Cross axles in a toy building system need a small keeper that spaces parts and stays where it is pushed. The axle is 4.78 mm across with 1.8 mm ribs. The tightest place is a drive shaft turning at 270 rpm, where 8.2 mm is free between a fixed wall and the end of a gear's hub. A child should be able to slide the keeper along with about 25 N, many times over. Each kit has six, so 180,000 are needed a year.

In a gap of 8.2 mm I make the bush 7.8 mm long, which leaves 0.4 mm in all, so it doesn't rub hard on the fixed wall.

Grip comes from the cross hole. It is 4.84 mm across and clears the axle, except along one arm of 4.72 mm that pinches it by 0.06 mm. A slot through the wall, 1.2 mm wide and 4.2 long, lies on the two sides away from that arm. It lets the wall spread a little as the axle goes in.

The outside is a spool: two 7.4 mm flanges, each 1.2 mm thick, and a 6.4 mm waist. The waist keeps the wall thin and gives fingernails an edge to pull on.

Acetal keeps its spring through repeated use. The piece is injection moulded, parted along its axis, with a slide for the cross hole.

The model, in build123d:

```python
"""Bush."""

from functools import cache
from build123d import *

PITCH = 8
BEAM_W = 7.4
BEAM_T = 7.8
CROSS, CROSS_RIB, CROSS_GRIP = 4.84, 1.86, 4.72  # a cross hole clears its axle but for the ends of one arm, which pinch it: about 25 N to push
SLOT_W = 1.2
BUSH_WAIST, BUSH_FLANGE, BUSH_SLOT = 6.4, 1.2, 4.2


def turned(points):
    """The solid that an outline of (radius, z) sweeps about z."""
    with BuildPart() as part:
        with BuildSketch(Plane.XZ):
            with BuildLine():
                Polyline(*points, close=True)
            make_face()
        revolve(axis=Axis.Z)
    return part.part


@cache
def cross(low, high, across=CROSS, rib=CROSS_RIB):
    """A cross hole from z = low to high; its arm along x is the one that grips."""
    with BuildPart() as part:
        with BuildSketch(Plane.XY.offset(low)):
            Rectangle(2 * across, rib)
            Circle(CROSS_GRIP / 2, mode=Mode.INTERSECT)
            Rectangle(rib, 2 * across)
            Circle(across / 2, mode=Mode.INTERSECT)
        extrude(amount=high - low)
    return part.part


r, w, half = BEAM_W / 2, BUSH_WAIST / 2, BEAM_T / 2
with BuildPart() as part:
    add(turned([(0, -half), (r, -half), (r, BUSH_FLANGE - half), (w, BUSH_FLANGE - half + 0.3), (w, half - BUSH_FLANGE - 0.3), (r, half - BUSH_FLANGE), (r, half), (0, half)]))
    add(cross(-PITCH, PITCH), mode=Mode.SUBTRACT)
    Box(SLOT_W, PITCH, BUSH_SLOT, mode=Mode.SUBTRACT)

result = part.part
```
